The left palm of a toy robot is also the next-to-last stretch of a car ramp. It swings open by 85° at the wrist under its own weight, and a 35 g car, 32 mm wide, then crosses it at up to 2 m/s.

Datum: wrist axis; x from the track's middle, y toward the fingers, z up from the track.
- Forearm ears: outer faces at x = ±23.6. Pivot journals of 8 mm stand outside them.
- Open stop: a web on the forearm, its edge 2.85 mm past the axis and 9.3 to 12.6 mm below it, measured along and square to the forearm, with the palm lifted 11° from it.
- Knuckle axis: y = 40. The finger plate's cheeks have their inner faces at x = ±23 and turn on bushes held by 2.3 × 6 screws.
- With the hand open, the fingers' floor starts at y = 44.7, z = -7.1. It is lifted 20° from the palm and butts on the end of the palm's floor, which stops it.
- Folded, the fingers stand at 84° to the palm. The edges of their cheeks, 10.5 mm from the knuckle axis, then rest on the palm's side walls.

It should read as a hand, with a thumb outboard. It must survive 850 mm drops. Volume: 100,000 a year.

Cars must not catch at the joints, so each floor ends slightly above the next. The palm's floor runs from z = -9.8 to z = -6.6 at y = 44.6, about 0.5 mm above the fingers. It is hollow to a 250 mm radius, which turns the car gently toward the table. Shallow lengthwise ribs fade out before each end.

The floor's rear edge butts on the forearm's web, so the stop costs no extra feature. Discs of 24.6 mm, x = 24 to 26.6, turn outside the forearm's ears on 8.3 mm holes. At the knuckle the walls step in to x = 20 to 22.6, inside the finger plate. Bosses there give the screws length and still leave 35.8 mm for the car, with wedges before them.

It is ABS with a 1.6 mm floor. The thumb is hollow, to avoid a thick lump that would sink and add weight. Its pocket leaves a 1.6 mm floor and a wall of 1.5 to 1.9 mm toward the side wall's pocket. Were it 1.9 mm shallower and 1.2 mm further from the track, these would be 3.5 mm and about 3 mm, twice the thumb's outer walls, and both would sink. The pocket's foot is bevelled like the thumb's underside, where a square edge would leave only 1.2 mm. One core forms track and pockets; side cores form the pivots.

The model, in FreeCAD:

```python
"""Left palm."""

import math
import FreeCAD as App
import Part
from FreeCAD import Vector


def rect(a0, a1, b0, b1):
    return [(a0, b0), (a1, b0), (a1, b1), (a0, b1)]


RIB_DRAFT = 0.6  # ribs, bosses and bores
PLAY = 0.3  # on the diameter of a moulded journal
SIDE = App.Placement(Vector(0, 0, 0), App.Rotation(Vector(1, 1, 1), 120))  # drawn in (y, z), normal +x
FRONT = App.Placement(Vector(0, 0, 0), App.Rotation(Vector(1, 0, 0), 90))  # drawn in (x, z), normal -y
TOP = App.Placement()
SMALL_PILOT = 1.8
SMALL_POST_D = 4.6
PALM = 40
KNUCKLE_FOLD = 84
FOREARM_TOP = 24
WRIST_D = 24.6
PALM_X = (24, 26.6)
WRIST_JOURNAL = 8
PALM_FLOOR, PALM_WALL_X, KNUCKLE_D, KNUCKLE_BOSS = ((1, -9.8), (44.6, -6.6)), (20, 22.6), 15, 17.9
PALM_RIBS, PALM_BAR, PALM_FADE = (-14, -7, 0, 7, 14), 5, 10  # a plain bar ends the ribs, which rise and sink over PALM_FADE
HAND_CURVE, HAND_THICK, HAND_RIB = 250, 1.6, 1  # the hollow radius of the palm's and the fingers' floor, its wall, the height of its ribs
THUMB = [(24.5, 13.2), (33, 13.2), (35.5, 16), (35.5, 25.6), (33, 28.4), (24.5, 28.4)]
FINGER_BOSS = (17, 28)


def tan(degrees):
    return math.tan(math.radians(degrees))


def polar(radius, angle, about=(0, 0)):
    return about[0] + radius * math.cos(math.radians(angle)), about[1] + radius * math.sin(math.radians(angle))


def turned(points, angle, to=(0, 0)):
    """Plane points turned about their origin, which is then moved."""
    return [polar(math.hypot(a, b), math.degrees(math.atan2(b, a)) + angle, to) for a, b in points]


def both(half):
    """A symmetric outline from its right half."""
    return [*half, *[(-a, b) for a, b in reversed(half)]]


def offset(plane, height):
    return plane * App.Placement(Vector(0, 0, height), App.Rotation())


def outline(plane, points, inset=0.0):
    """A closed wire on a plane through corners (a, b) or (a, b, radius); sharp corners can be moved inward by inset."""
    flat = [Vector(p[0], p[1], 0) for p in points]
    sense = math.copysign(1, sum(a.cross(b).z for a, b in zip(flat, flat[1:] + flat[:1])))
    corners = []
    for k, p in enumerate(flat):
        come, go = (p - flat[k - 1]).normalize(), (flat[(k + 1) % len(flat)] - p).normalize()
        corner = p + Vector(0, 0, sense).cross(come + go) * (inset / (1 + come.dot(go)))
        if len(points[k]) > 2:
            radius = points[k][2]
            bend = math.atan2(come.cross(go).z, come.dot(go))
            leg = radius * math.tan(abs(bend) / 2)
            middle = corner + (go - come).normalize() * (radius / math.cos(bend / 2) - radius)
            corners.append([corner - come * leg, middle, corner + go * leg])
        else:
            corners.append([corner])
    edges = []
    for corner, following in zip(corners, corners[1:] + corners[:1]):
        if len(corner) > 1:
            edges.append(Part.Arc(*corner).toShape())
        edges.append(Part.LineSegment(corner[-1], following[0]).toShape())
    wire = Part.Wire(edges)
    wire.Placement = plane
    return wire


def mound(plane, points, levels):
    """A loft of one outline through levels (height, inset) above a plane."""
    return Part.makeLoft([outline(offset(plane, height), points, inset) for height, inset in levels], True, True)


def prism(plane, points, start, end, draft=0.0):
    """An outline extruded from start to end; it narrows on the way by the draft angle."""
    if draft:
        return mound(plane, points, [(start, 0), (end, abs(end - start) * tan(draft))])
    normal = plane.Rotation.multVec(Vector(0, 0, 1))
    return Part.Face(outline(offset(plane, start), points)).extrude(normal * (end - start))


def peg(plane, at, d, start, end, draft=0.0):
    """A pin, boss or hole of diameter d at start; it narrows toward end by the draft angle."""
    length = end - start
    base = plane.multVec(Vector(at[0], at[1], start))
    normal = plane.Rotation.multVec(Vector(0, 0, 1))
    if draft:
        return Part.makeCone(d / 2, d / 2 - length * tan(draft), length, base, normal)
    return Part.makeCylinder(d / 2, length, base, normal)


def pair(shape):
    return [shape, shape.mirror(Vector(0, 0, 0), Vector(1, 0, 0))]


def pivot_boss(y, width, foot, face, wall):
    """A round-topped boss inside a side wall, for the screw of a pivot at y"""
    half, lean = width / 2, (width / 2 - foot) * tan(RIB_DRAFT + 0.1)
    side = prism(SIDE, [(y - half - lean, foot), (y + half + lean, foot), (y + half, half + 0.1, half - 0.1), (y - half, half + 0.1, half - 0.1)],
        face - 1, wall)
    return pair(side.common(prism(FRONT, [(face, foot - 1), (wall + 1, foot - 1), (wall + 1, half + 1), (face + lean, half + 1)], 9 - y, -9 - y)))


def lead_in(y, far, face, wall, foot, top):
    """Wedges that turn a car off the walls before it reaches a pair of bosses"""
    return pair(prism(TOP, [(face, y), (wall + 0.5, y), (wall + 0.5, far), (wall + 0.1, far)], foot, top, RIB_DRAFT))


def between(half, y0, y1, low, top=FOREARM_TOP + 1):
    """A drafted channel along a track."""
    return prism(FRONT, both([(half, low), (half + (top - low) * tan(RIB_DRAFT), top)]), -y0, -y1)


def hollow(floor, lift=0.0, along=None):
    """A point (y, z) of a hand's curved floor, so far along its chord; without along, the floor's centre of curvature."""
    (y0, z0), (y1, z1) = floor
    half, slope = math.dist(*floor) / 2, math.degrees(math.atan2(z1 - z0, y1 - y0))
    centre = polar(math.sqrt(HAND_CURVE**2 - half**2), 90 + slope, ((y0 + y1) / 2, (z0 + z1) / 2))
    if along is None:
        return centre
    return polar(HAND_CURVE - lift, slope - 90 + math.degrees(math.asin((along - half) / HAND_CURVE)), centre)


def along_floor(floor, section, start=0.0, end=None):
    """A section (x, lift) swept along a hand's floor."""
    end = math.dist(*floor) if end is None else end
    centre, first, last = (Vector(0, *hollow(floor, 0, along)) for along in (None, start, end))
    frame = App.Placement(first, App.Rotation(Vector(0, 0, 1), centre - first) * FRONT.Rotation)
    angle = math.degrees((first - centre).getAngle(last - centre))
    return Part.Face(outline(frame, section)).revolve(centre, Vector(1, 0, 0), angle)


def ridge(x, wide, foot):
    return [(x - wide - 1.2, foot), (x - wide, foot + HAND_RIB), (x + wide, foot + HAND_RIB), (x + wide + 1.2, foot)]


def ribbed_floor(floor, half, ribs, rise, sink):
    """A floor whose ribs grow out of it over the stretch rise and go back into it over sink; between these they are grooves on its other side."""
    (start, full), (last, end) = rise, sink
    ramps = [hollow(floor, lift, along) for lift, along in ((-0.8, start), (0.02, start), (HAND_RIB + 0.1, full), (HAND_RIB + 0.1, last), (0.02, end), (-0.8, end))]
    crests = prism(SIDE, [*ramps, hollow(floor, -0.8, (start + end) / 2)], -half, half)
    body = along_floor(floor, rect(-half, half, -HAND_THICK, 0))
    body = body.fuse([along_floor(floor, [(x - 2.3, -0.5), *ridge(x, 1.1, 0), (x + 2.3, -0.5)]).common(crests) for x in ribs])
    body = body.cut([along_floor(floor, [(x - 1.7, -3), *ridge(x, 0.5, -HAND_THICK - 0.05), (x + 1.7, -3)], full - 4, last + 4) for x in ribs])
    return body.removeSplitter()


def thumb_pocket():
    """It leaves an even wall all round; its foot is bevelled like the thumb's underside."""
    inboard = PALM_X[1] - 1.2
    return mound(TOP, [(inboard, THUMB[0][1]), *THUMB[1:-1], (inboard, THUMB[-1][1])],
        [(-4.9, 2.2), (-4.1, 1.7), (20, 1.4)])


def palm_room():
    mouth = prism(TOP, both([(PALM_WALL_X[0] + 1.4, 12.5), (PALM_WALL_X[0] - 0.4, 17)]), -12.4, 20, -RIB_DRAFT)
    return between(PALM_WALL_X[0], -30, 80, -12).fuse([between(PALM_X[0], -30, 12.6, -12.5), mouth])


def palm_holes():
    return pair(peg(SIDE, (0, 0), WRIST_JOURNAL + PLAY, 23.9, 28)) + pair(peg(SIDE, (PALM, 0), SMALL_PILOT, 17, 24))


def make_right_palm():
    bar = math.dist(*PALM_FLOOR) - PALM_BAR
    rest = turned([(-12, 10.55), (20, 10.55), (20, -10), (-12, -10)], KNUCKLE_FOLD, (PALM, 0))
    # side walls: a hollow box from the wrist disc to the knuckle's ear
    under = PALM_FLOOR[0][1] - 1.6
    wall = prism(SIDE, [(12.6, under + 0.8), (31, under + 2.2), (30.7, 12.55), (12.9, 12.55)], PALM_WALL_X[0], PALM_X[1] + 0.1)
    wall = wall.cut(prism(SIDE, rest, PALM_WALL_X[1], 30))
    wall = wall.cut(peg(SIDE, (PALM, 0), FINGER_BOSS[0] + 0.6, PALM_WALL_X[1], 30))
    right, left = pair(wall)
    palm = right.fuse(left)
    palm = palm.fuse(pair(prism(SIDE, [(28, under + 2), (PALM + KNUCKLE_D / 2, -7.9, 7.2), (PALM + KNUCKLE_D / 2 - 0.2, KNUCKLE_D / 2, 6), (31, 10), (28, 10)],
        *PALM_WALL_X)))
    disc = peg(SIDE, (0, 0), WRIST_D, *PALM_X)
    palm = palm.fuse(pair(disc.fuse(prism(SIDE, [(3, under), (14, under + 0.9), (14, 7), (3, 7)], *PALM_X))))
    thumb = mound(TOP, THUMB, [(-6.5, 1.4), (-4.5, 0), (17, 0.25)])
    palm = palm.fuse(thumb.cut(Part.makeBox(9.8, 40, 7.45, Vector(20, 0, 12.55))))
    palm = palm.fuse(peg(SIDE, (21, 0), 9, 34, 36.2, 20)).removeSplitter()
    palm = palm.cut(palm_room())
    # ribbed floor with a plain bar at its end
    palm = palm.fuse(ribbed_floor(PALM_FLOOR, PALM_WALL_X[0] + 0.5, PALM_RIBS, (-0.2, PALM_FADE), (bar - PALM_FADE, bar + 0.2)))
    palm = palm.fuse(pair(along_floor(PALM_FLOOR, rect(PALM_WALL_X[0], PALM_X[0] + 0.5, -HAND_THICK, 0), 3, 17)))
    palm = palm.cut(along_floor(PALM_FLOOR, rect(-KNUCKLE_BOSS + 1, KNUCKLE_BOSS - 1, -0.3, 1), bar, bar + 1))
    palm = palm.fuse(pivot_boss(PALM, SMALL_POST_D - 0.2, -7.5, KNUCKLE_BOSS, PALM_WALL_X[0] + 1))
    palm = palm.fuse(lead_in(PALM - 1.5, PALM - 13, KNUCKLE_BOSS, PALM_WALL_X[0] + 0.1, -8.9, 2)).removeSplitter()
    slot = prism(TOP, [(22.7, 14.5), (25.2, 14.5), (25.2, 26.8), (21.5, 26.8), (21.5, 17.5)], -7.5, 20, -RIB_DRAFT)
    palm = palm.cut([*pair(slot), thumb_pocket()])
    palm = palm.cut(palm_holes())
    return palm.removeSplitter()


result = make_right_palm().mirror(Vector(0, 0, 0), Vector(1, 0, 0))
Part.show(result)
```
